A gear reducer's case has a flat foot, about 113 x 210 mm, with no bolt holes that a customer can reach. This part joins it to the machine's bed. Positions are from the common centre of foot and bed, the first figure across the case.
- Case: four M12 threads, 24 mm deep, on 72 x 172 mm, opening downwards.
- Bed: flat, with 1/2 in bolts on 143 x 242 mm, tightened from above. Nothing may stand below the bed face.
- The output axis is 109 mm above the case's foot and may be at most 140 mm above the bed.
- Worst load: a chain pulling upwards lifts the case at two M12 positions on one long side, 9 kN each.
- Indoors, dust and some oil.
- Quantity: 1,500 a year.

The bed bolts lie outside the case's foot on all sides, so a flat plate reaches them most simply. I cut it by laser from S235, 178 x 267 mm, with 14 mm holes for the 1/2 in bolts.

The lift acts 35.5 mm inside the bed bolts: 2 × 9 kN × 35.5 mm = 639 N m. Across the plate, less two countersinks, a thickness of 15 mm gives 211 × 15² / 6 = 7,900 mm³ and 81 MPa. That is about a third of yield, and the output axis comes to 124 mm.

The case screws enter from below, so their heads must sink. Countersinks of 28 mm at 90° take M12 heads just under the surface and leave 7.7 mm of straight hole above. They are drilled in a jig after the laser. The plate is painted against rust.

The part in build123d (millimetres):

```python
"""Base."""

from build123d import *

BASE_W, BASE_L, BASE_T, BASE_CORNER_R = 178, 267, 15, 2
FOOT_HOLES, FOOT_HOLE_D = (143, 242), 14
BASE_SCREWS = (72, 172)
BASE_CLEAR, BASE_SINK_D = 13.5, 28

with BuildPart() as base:
    with BuildSketch():
        RectangleRounded(BASE_W, BASE_L, BASE_CORNER_R)
        with GridLocations(*FOOT_HOLES, 2, 2):
            Circle(FOOT_HOLE_D / 2, mode=Mode.SUBTRACT)
    extrude(amount=BASE_T)
    with Locations(Plane.XY.rotated((180, 0, 0))), GridLocations(*BASE_SCREWS, 2, 2):
        CounterSinkHole(BASE_CLEAR / 2, BASE_SINK_D / 2, counter_sink_angle=90)

result = base.part
```
